When the sprung lid of an outdoor socket is thrown open, something must cushion its last 6 degrees before the hard stop. The part stands in the plastic cover, in a slot 5.42 long and 1.2 wide whose middle is 9.75 in front of the hinge axis and which runs from 2.6 to 7.5 below it; the lid brings a round-ended post of 2.2 diameter, centred 3 to one side of the slot, whose tip ends 0.7 behind and 1.6 below the axis, pointing forward, and should by then have pushed the part forward about 0.3. It sees damp air at -25 to +40 °C, and 400,000 are needed a year.

A damp hinge and a small, repeated deflection suit hard stainless spring strip (301), 0.3 thick, cut and bent in a progressive die.

The foot is 5.5 wide in a slot of 5.42, so it grips by 0.08 and needs no fastener. Its lower corners are cut back to start it, and a shoulder stops it at the mouth of the slot.

The post arrives beside the slot, so a flange is folded through 90 degrees toward it. The flange reaches 4 from the leaf, which covers the full width of the post, and is widest where the post lands. The inner bend radius is 1.2, four thicknesses, because hard strip cracks in a tight bend. The far end has a tip turned by 30 degrees, and the leaf has a 3.2 hole.

The part in OpenSCAD (millimetres):

```openscad
// Lid leaf, drawn lying flat: the hinge axis runs through the origin along Z, X points backward, Y points up, and the post comes on the -Z side.

$fn = 96;
eps = 0.001;

function dist(edge) = norm(edge[1] - edge[0]);

LEAF_T = 0.3;
LEAF_R = 1.2;
FLANGE_EDGE = [[0.3, -3.9], [-5, 4.9]];
TIP_EDGE = [[-12.5, 3.5], [-12.5, 2.4]];
LEAF_FOOT = [TIP_EDGE[1][0], -7];
LEAF_SEAT = -2.6;
LEAF_END = -7;
LEAF_OUTLINE = [
    each FLANGE_EDGE, each TIP_EDGE,
    [LEAF_FOOT[0], LEAF_END + 0.8], [LEAF_FOOT[0] + 0.4, LEAF_END],
    [LEAF_FOOT[1] - 0.4, LEAF_END], [LEAF_FOOT[1], LEAF_END + 0.8],
    [LEAF_FOOT[1], LEAF_SEAT], [-3, LEAF_SEAT]
];
LEAF_HOLE = 3.2;
LEAF_HOLE_AT = [-6, 0.7];
// edge, angle, outline of the flange
LEAF_FOLDS = [
    [FLANGE_EDGE, -90, [[0, 0], [2.8, 0], [2.8, 2.4], [1.2, 3.6], [1.2, dist(FLANGE_EDGE)], [0, dist(FLANGE_EDGE)]]],
    [TIP_EDGE, -30, [[0, 0], [1.1, -0.9], [1.5, -0.5], [0.7, dist(TIP_EDGE)], [0, dist(TIP_EDGE)]]]
];

// Bent strip around the Y axis, from +Z towards +X, with a tiny straight lap at each end
module bend(length, angle) {
    steps = ceil($fn * angle / 360);
    outer = LEAF_R + LEAF_T;
    lap = eps * [cos(angle), -sin(angle)];
    translate([0, length, 0])
        rotate([90, 0, 0])
            linear_extrude(length)
                polygon([
                    [-eps, LEAF_R],
                    [-eps, outer],
                    for (i = [0 : steps]) outer * [sin(angle * i / steps), cos(angle * i / steps)],
                    outer * [sin(angle), cos(angle)] + lap,
                    LEAF_R * [sin(angle), cos(angle)] + lap,
                    for (i = [steps : -1 : 0]) LEAF_R * [sin(angle * i / steps), cos(angle * i / steps)]
                ]);
}

module flange(outline, angle) {
    rotate([0, angle, 0])
        translate([0, 0, LEAF_R])
            linear_extrude(LEAF_T)
                polygon(outline);
}

// X points outward from the edge, Y runs along it
module fold(edge, angle, outline) {
    along = edge[1] - edge[0];
    translate([edge[0][0], edge[0][1], -LEAF_R])
        rotate([0, 0, atan2(along[1], along[0]) - 90]) {
            bend(dist(edge), abs(angle));
            flange(outline, abs(angle));
        }
}

module leaf() {
    linear_extrude(LEAF_T)
        difference() {
            polygon(LEAF_OUTLINE);
            translate(LEAF_HOLE_AT) circle(d = LEAF_HOLE);
        }

    for (f = LEAF_FOLDS)
        fold(f[0], f[1], f[2]);
}

leaf();
```
